Two plastic turn buttons hold the cover of a pool robot. Each must turn by hand for years, yet the screw through it has to be tight. This part goes between screw and button.

Zero is the top of the robot's steel deck.
- M5 screw, 50 mm long, into a nut under the deck; it needs 6 mm below zero. Its head is 9.5 mm across.
- The button has a through bore of 10.2 mm and is 41.3 mm high.
- A wave washer under it, 10.5 mm inside, needs 0.7 mm of height to press with 60 N.
- The button must turn half round with that friction alone, and must not lift off.
- Screw tension up to 4 kN.
- Splash and pool water; opened daily.
- 1,000 a year.

The screw should clamp this sleeve to the deck and leave the button free. Its body is therefore 42 mm long: 41.3 mm of button and 0.7 mm for the wave washer. The washer's friction then stays the same however hard the screw is tightened.

A flange of 13 mm at the top overlaps the 10.2 mm bore by 1.4 mm all round and keeps the button down. It is 2 mm thick, so the sleeve measures 44 mm and the 50 mm screw has its 6 mm left for the nut.

The body is 10 mm outside and 5.2 mm inside. At 4 kN that wall sees about 70 MPa, which stainless 316 takes easily and a plastic sleeve would not. The smooth metal is also a good bearing for the button. It is turned, drilled and parted off in one set-up, with a 0.3 mm chamfer to enter the bore.

The part in CadQuery (millimetres):

```python
"""Clip sleeve."""

import cadquery as cq

DECK = 149                      # top of the deck
DOME_PARTING = 175
LUG_H = 14
CLIP_HEAD_T = 9
WAVE_GAP = 0.7
CLIP_NECK = DOME_PARTING + LUG_H / 2 - DECK - WAVE_GAP  # underside of the head
SLEEVE_L, SLEEVE_FLANGE_T, SLEEVE_BORE = WAVE_GAP + CLIP_NECK + CLIP_HEAD_T, 2, 5.2
SLEEVE_D = 10
SLEEVE_FLANGE_D = 13


r, bore, top = SLEEVE_D / 2, SLEEVE_BORE / 2, SLEEVE_L + SLEEVE_FLANGE_T
sleeve = (
    cq.Workplane("XZ")
    .polyline([
        (bore, 0),
        (r - 0.3, 0),
        (r, 0.3),
        (r, SLEEVE_L),
        (SLEEVE_FLANGE_D / 2, SLEEVE_L),
        (SLEEVE_FLANGE_D / 2, top),
        (bore, top),
    ])
    .close()
    .revolve(360, (0, 0, 0), (0, 1, 0))
)

result = sleeve
```
